Four small cutters swing freely under each of two spinning discs in a robotic lawn mower, and the owner replaces them when blunt.

- Each pivots on a 6 mm shoulder, 60 mm from the spindle. The shoulder leaves 1.1 mm between the disc and an 11 mm screw head.
- The disc turns at 4,000 rpm, always the same way.
- The cut must reach at least 85 mm from the spindle.
- The other disc's spindle is 179.6 mm away and carries the same cutters. The two sets must never touch, however they swing.
- It meets wet grass, sand and now and then a stone, and must give way to the stone.
- Both the first set and spares are sold on price. 32,000 a year for new machines.

At 32,000 a year a plain flat piece cropped from strip is the cheapest cutter. I take stainless 420, 0.8 mm thick: it hardens to about 50 HRC for an edge and resists rust in wet grass. With 0.8 mm in a 1.1 mm gap it swings freely.

It is 35 by 18 mm, with a 6.3 mm hole 8 mm from one end. The far end lies 27 mm beyond the pivot, so the corner cuts at 87.5 mm. When the blade lags, that corner can reach 60 + 28.5 + 0.15 = 88.6 mm. Two such circles leave 2.4 mm between the discs.

It weighs about 3.3 g and pulls on its screw with 0.0033 × 0.070 × 419² = 41 N. Beside the hole that is about 5 MPa.

Both long edges are ground at 22 degrees. Only the leading one cuts, so the owner can turn the blade over and use the second.

The model, in CadQuery:

```python
"""Blade."""

import math
import cadquery as cq

BLADE, BLADE_EYE, BLADE_HOLE, BLADE_BEVEL = (35, 18, 0.8), 8, 6.3, 22


def tan(degrees):
    return math.tan(math.radians(degrees))


long, wide, thick = BLADE
bevel = thick / tan(BLADE_BEVEL)
blade = (
    cq.Workplane("YZ", origin=(-BLADE_EYE, 0, 0))
    .polyline([(-wide / 2, 0), (wide / 2, 0), (wide / 2 - bevel, thick), (bevel - wide / 2, thick)])
    .close()
    .extrude(long)
    .cut(cq.Workplane("XY").circle(BLADE_HOLE / 2).extrude(3 * thick, both=True))
)

result = blade
```
